This part joins a drone's leg to its folding drive. Positions are from the pivot axis, with the leg's swing seen from the side.

- Pivot: a 3 mm pin between two fixed plates 12 mm apart.
- Leg: a tube of 16 mm outside and 14 mm bore. Its end is 10 mm from the pivot, and an M3 bolt crosses it 5.5 mm further on, parallel to the pivot.
- Swing: from 20° outward of straight down to horizontal.
- Drive: a nut on a level screw 12 mm above the pivot, moving from 13.3 mm outward (leg down) to 7.5 mm inward (leg up). Its barrel is 7 mm across and 6.4 mm wide, with a 3 mm pin on each side. The pins reach on into level slots in the two fixed plates, which bear them from above and below.
- A fixed plate lies 22 mm above the pivot.
- A landing puts 2.1 N m on the leg, little of which may reach the screw.
- 2,000 a year.

To keep landing loads off the screw, the nut's pins run in an open slot that lies only 10° off the screw when the leg is down. The slot passes 9.5 mm beside the pivot, and the pins then bear 15.2 mm along it. They carry 2.1 N m/15.2 mm = 138 N, but only 24 N of that points along the screw; the 136 N across it goes into the plates' slots.

A fork of two 2.6 mm blades, 6.6 mm apart, straddles the nut and is 11.85 mm wide between the plates. The prong below the slot takes the landing; it is 9 mm deep at the slot's end and sees about 15 MPa. The pins rub in the slot, so I use 7075, which is harder than 6061, milled from solid and anodised.

A 16 mm collar stops the tube. Below it, a 13.75 mm spigot, 18 mm long, leaves room for adhesive in the bore; it is drilled out to 9 mm to save weight and crossed by a 3.2 mm bolt hole. The 2.98 mm pivot hole grips the pin.

CAD program (FreeCAD, mm):

```python
"""Leg trunnion. The origin is the pivot; the leg runs down -z."""

import math
import FreeCAD as App
import Part
from FreeCAD import Vector

CLEAR = {1.6: 1.8, 2: 2.2, 2.5: 2.7, 3: 3.2}
LEAD_IN = 0.3
TUBE_D = 16
SPLAY = 20
PIVOT_D = 3
LOCK_ANGLE, FORK_OFFSET = 10, 9.5
PIN_SLOT = 3.06
FORK_W, FORK_GAP, FORK_ROOT, FORK_R, FORK_KNEE = 11.85, 6.6, 5.5, 5, 3
FORK_SLOT, FORK_BLADE = (7, 17), [(17, 4.5), (17, 12.5), (15, 14.5), (2, 14.5)]  # along and across the slot, from the pivot
COLLAR_AT, COLLAR_T, SPIGOT_D, SPIGOT_L, SPIGOT_BORE, LEG_BOLT_AT = 8, 2, 13.75, 18, 9, 15.5
ALONG_X = Vector(1, 0, 0)


def polar(r, angle):
    return r * math.cos(math.radians(angle)), r * math.sin(math.radians(angle))


def turned(point, angle):
    (c, s), (x, y) = polar(1, angle), point
    return x * c - y * s, x * s + y * c


FORK_ANGLE = LOCK_ANGLE - SPLAY  # of the slot, from +y


def fork_plate():
    """Fork without its gap, drawn from the side in y and z."""
    outline = [(-FORK_R, -COLLAR_AT), (FORK_R, -COLLAR_AT), (FORK_R, -FORK_KNEE), *[turned(p, FORK_ANGLE) for p in FORK_BLADE], (-FORK_R, FORK_KNEE)]
    points = [Vector(-FORK_W / 2, y, z) for y, z in outline]
    plate = Part.Face(Part.makePolygon(points + points[:1])).extrude(ALONG_X * FORK_W)
    # the corner edges run across the plate, so their centres lie at x = 0
    corners = [e for e in plate.Edges if abs(e.CenterOfMass.x) < 0.01 and e.CenterOfMass.z > 1 - COLLAR_AT]
    plate = plate.makeFillet(1.5, corners)

    def slot_point(along, across):
        return Vector(-FORK_W, *turned((along, FORK_OFFSET + across), FORK_ANGLE))

    # pin slot, flared at the mouth for the lead-in
    end, mouth = FORK_SLOT
    r = PIN_SLOT / 2
    sides = Part.makePolygon([
        slot_point(end, -r),
        slot_point(mouth - LEAD_IN, -r),
        slot_point(mouth + 1, -r - LEAD_IN - 1),
        slot_point(mouth + 1, r + LEAD_IN + 1),
        slot_point(mouth - LEAD_IN, r),
        slot_point(end, r),
    ])
    round_end = Part.Arc(slot_point(end, r), slot_point(end - r, 0), slot_point(end, -r)).toShape()
    slot = Part.Face(Part.Wire(sides.Edges + [round_end])).extrude(ALONG_X * 2 * FORK_W)
    return plate.cut(slot)


gap = Part.makeBox(FORK_GAP, 4 * FORK_SLOT[1], 2 * FORK_SLOT[1], Vector(-FORK_GAP / 2, -2 * FORK_SLOT[1], -FORK_ROOT))
fork = fork_plate().cut(gap)

spigot_end = Vector(0, 0, -COLLAR_AT - COLLAR_T - SPIGOT_L)
collar = Part.makeCylinder(TUBE_D / 2, COLLAR_T, Vector(0, 0, -COLLAR_AT - COLLAR_T))
spigot = Part.makeCylinder(SPIGOT_D / 2, SPIGOT_L, spigot_end)
spigot = spigot.makeChamfer(LEAD_IN, [min(spigot.Edges, key=lambda e: e.CenterOfMass.z)])
trunnion = fork.multiFuse([collar, spigot]).removeSplitter()

bore = Part.makeCylinder(SPIGOT_BORE / 2, SPIGOT_L, spigot_end)
pivot_hole = Part.makeCylinder((PIVOT_D - 0.02) / 2, 2 * TUBE_D, Vector(-TUBE_D, 0, 0), ALONG_X)
bolt_hole = Part.makeCylinder(CLEAR[3] / 2, 2 * TUBE_D, Vector(-TUBE_D, 0, -LEG_BOLT_AT), ALONG_X)

result = trunnion.cut(bore).cut(pivot_hole).cut(bolt_hole)
Part.show(result)
```
